A furnace door carries the steel tongue of a safety switch, which has to be lined up with the switch after the door is hung and then fixed for good. The tongue's 2 mm foot lies behind a 4 mm bracket and has two M5 screws, 26 mm apart, that come forward through 15 mm holes in the bracket; this piece lies on the bracket's front and takes the screws, 12 mm long under the head. It must hold in every position within 5 mm of the middle, on a painted door that gets warm to the hand, and 15 are made a year.

Two loose M5 nuts are 8 mm across flats and would drop through the 15 mm holes. One plate with both threads can't, and it needs no second spanner while the fitter lines up the tongue.

The travel sets its size. Shifted by 5 mm, it still has to cover the holes, so its half width must exceed 7.5 + 5 = 12.5 mm, and its half length 13 + 7.5 + 5 = 25.5. I make it 26 × 52 mm, which leaves 0.5 mm of cover at the worst place.

Of the screws' 12 mm, 6 stand out of the bracket. A plate 4 mm thick gives five full turns of M5 and lets the screws come right through. The pull of a switch tongue is small, so S235 is enough, laser-cut with 3 mm corners, tapped and painted.

The plate alone doesn't fix the tongue for good. If the screws worked loose, the tongue could stay behind in the switch, which would then report an open door as shut. So once the tongue is lined up and tight, the fitter takes out one screw at a time and sets it with high-strength thread locker. The plate's threads are kept free of paint for it.

The model, in CadQuery:

```python
"""Tongue plate. The tongue's screws draw it on to the bracket"""

import cadquery as cq

TONGUE_PITCH = 26
TONGUE_PLATE = (26, 52, 4)

nut = (
    cq.Workplane("XY")
    .box(*TONGUE_PLATE, centered=(True, True, False))
    .edges("|Z")
    .fillet(3)
    .faces(">Z")
    .workplane(origin=(0, 0, 0))
    .rarray(1, TONGUE_PITCH, 1, 2)
    .hole(5)  # M5
)

result = nut
```
